- Rear plate of a blower's scroll. It closes the scroll, carries motor and wheel, and stands on two rubber mounts.
- Datum: the fan's axis, at the motor's seat; z toward the motor, y up.
- Motor: 8.2 kg, with a 0.6 kg wheel, overhung toward +z; four M6 on a 115 mm circle, cable outlet 18 mm across in the centre. It runs at 2800 rpm (47 Hz).
- Scroll wall: 1 mm sheet on the same plane. Inside radii 207, 191, 175 and 159 mm, a quarter turn each but only 40° for the last, about centres at x and y = ±8. Its outlet neck runs up from x 116 to 215 and ends at y 258.5, where the outlet flange lies across it and is welded to this plate too.
- Mounts: M6, tops at y = -245, x = ±150, z = 17.5.
- The cabinet's wall is at z = -29.
- 5 to 35 °C, in coarsely filtered return air.
- 600 a year.

Vibration sets the thickness. The motor hangs out from this plate and can rock on it. I estimate that it does so at about twice the running speed with 2.5 mm sheet, which is still to be tested. The frequency goes with thickness to the power 1.5, so 1.5 mm would bring it down to 0.46 of that, right beside the 47 Hz at which the fan runs.

The plate follows the scroll and stands 7 mm proud of the wall's outside, which leaves a ledge for the weld. Below, it runs on 350 mm wide and folds into a foot 36 mm deep, which turns in under the scroll. That brings the mounts in under the motor, and plate and foot need no joint.

The motor's four holes are 6.6 mm. A 20 mm hole in the centre passes its cable outlet.

Stainless 304 welds to the scroll's wall. With one bend, laser and brake are enough for 600 a year.

CAD program (CadQuery, mm):

```python
"""Scroll back. Its rear face is z = 0, so the motor's seat, the brief's datum, is at z = 2.5."""

import math
import cadquery as cq

BASE_H = 55
BLOWER_Z = 320
SCROLL_T = 1.5
SCROLL_EDGE = 8
SCROLL_BACK_T = 2.5  # the motor rocks on it at about twice its running speed
SCROLL_R, SCROLL_STEP = 207, 16  # the radius falls by one step in each quarter turn
TONGUE_R, TONGUE_ANGLE = 13, 50
OUTLET_H = 260
MOUNT_H = 20
MOUNT_PITCH, MOUNT_IN = 300, 20
FOOT_L, FOOT_W, FOOT_DROP = 350, 36, BLOWER_Z - BASE_H - MOUNT_H
MOTOR_BOLTS = 115
CLEAR = {3: 3.4, 4: 4.5, 5: 5.5, 6: 6.6, 8: 9}


def on_arc(centre, r, angle):
    a = math.radians(angle)
    return (centre[0] + r * math.cos(a), centre[1] + r * math.sin(a))


def volute(grow):
    """The scroll's inside, grown all round except at the outlet neck's end: four arcs of falling radius, the tongue and the neck."""
    c, top = SCROLL_STEP / 2, OUTLET_H - SCROLL_T
    last = SCROLL_R - 3 * SCROLL_STEP
    tongue = on_arc((-c, c), last + TONGUE_R, TONGUE_ANGLE)
    arcs = [  # centre, radius, start angle, end angle
        ((c, c), SCROLL_R + grow, 0, -90),
        ((c, -c), SCROLL_R - SCROLL_STEP + grow, -90, -180),
        ((-c, -c), SCROLL_R - 2 * SCROLL_STEP + grow, 180, 90),
        ((-c, c), last + grow, 90, TONGUE_ANGLE),
        (tongue, TONGUE_R - grow, 180 + TONGUE_ANGLE, 360),
    ]
    right = c + SCROLL_R + grow
    outline = cq.Workplane("XY").moveTo(right, c)
    for centre, r, start, end in arcs:
        outline = outline.threePointArc(on_arc(centre, r, (start + end) / 2), on_arc(centre, r, end))
    return outline.lineTo(tongue[0] + TONGUE_R - grow, top).lineTo(right, top).close()


def scroll_plate(t):
    foot = (
        cq.Workplane("YZ")
        .polyline([(-FOOT_DROP, FOOT_W), (-FOOT_DROP, 0), (0, 0), (0, t), (-FOOT_DROP + t, t), (-FOOT_DROP + t, FOOT_W)])
        .close()
        .extrude(FOOT_L / 2, both=True)
        .edges(cq.selectors.NearestToPointSelector((0, -FOOT_DROP + t, t)))
        .fillet(t)
        .edges(cq.selectors.NearestToPointSelector((0, -FOOT_DROP, 0)))
        .fillet(2 * t)
    )
    mount_holes = (
        cq.Workplane("XZ", origin=(0, -FOOT_DROP, MOUNT_IN))
        .pushPoints([(-MOUNT_PITCH / 2, 0), (MOUNT_PITCH / 2, 0)])
        .circle(CLEAR[6] / 2)
        .extrude(-t)
    )
    return volute(SCROLL_EDGE).extrude(t).union(foot).cut(mount_holes)


motor_holes = cq.Workplane("XY").polarArray(MOTOR_BOLTS / 2, 45, 360, 4).circle(CLEAR[6] / 2).extrude(SCROLL_BACK_T)
cable_outlet = cq.Workplane("XY").circle(20 / 2).extrude(SCROLL_BACK_T)  # the motor's cable outlet

result = scroll_plate(SCROLL_BACK_T).cut(motor_holes).cut(cable_outlet)
```
